Design the upright for a robot's stand. One stands at each corner of a 900 mm square, on a steel floor plate. With the plate's top as zero, the platform's underside is at 468 mm. Two horizontal rails, each 80 mm wide, meet adjoining sides of the upright between 318 and 468 mm. All neighbours are mild steel, and the stand is never taken apart.

When the robot stops hard, one upright takes 24 kN downward, and up to 3.9 kN sideways in any direction. Stiffness matters more than strength. The stand is painted and lives in a press shop. We use 12,000 a year.

The side load can come from anywhere, so I want a section that is equally stiff both ways: square tube, 100 × 100 × 6 mm. The model's 8 mm corners leave each side flat for 84 mm, but cold-formed tube with this wall has corners of about 12 mm, which leave 76 mm. An 80 mm rail then reaches 2 mm on to each corner, where the gap is about 0.2 mm, and the weld fills it.

With 12 mm corners the section has 2,160 mm², so 24 kN gives 11 MPa. Below the rails 318 mm is free. Held at both ends, it bends with 3,900 × 318 / 2 = 620 N m, about 13 MPa across the corners. These low stresses are the price of stiffness.

S235 tube is sawn square to 468 mm and welded at both ends. That closes it, and hot air trapped inside would blow through the last of the weld. A 6 mm hole at mid-height, below the rails, lets it out.

The model, in CadQuery:

```python
"""Riser leg."""

import cadquery as cq

RISER_H = 530
RISER_TOP = 42
FLOOR_T = 20
LEG = 100
TUBE_WALL = 6
LEG_H = RISER_H - RISER_TOP - FLOOR_T
VENT = 6


def vent(width, run):
    return (
        cq.Workplane("YZ", origin=(-width / 2, 0, run / 2))
        .circle(VENT / 2)
        .extrude(TUBE_WALL + 1)
    )


def box_tube(width, height, run):
    bore = (
        cq.Workplane("XY")
        .rect(width - 2 * TUBE_WALL, height - 2 * TUBE_WALL)
        .extrude(run)
        .edges("|Z")
        .fillet(2)
    )
    return (
        cq.Workplane("XY")
        .rect(width, height)
        .extrude(run)
        .edges("|Z")
        .fillet(TUBE_WALL + 2)
        .cut(bore)
        .cut(vent(width, run))
    )


def make_riser_leg():
    return box_tube(LEG, LEG, LEG_H)


result = make_riser_leg()
```
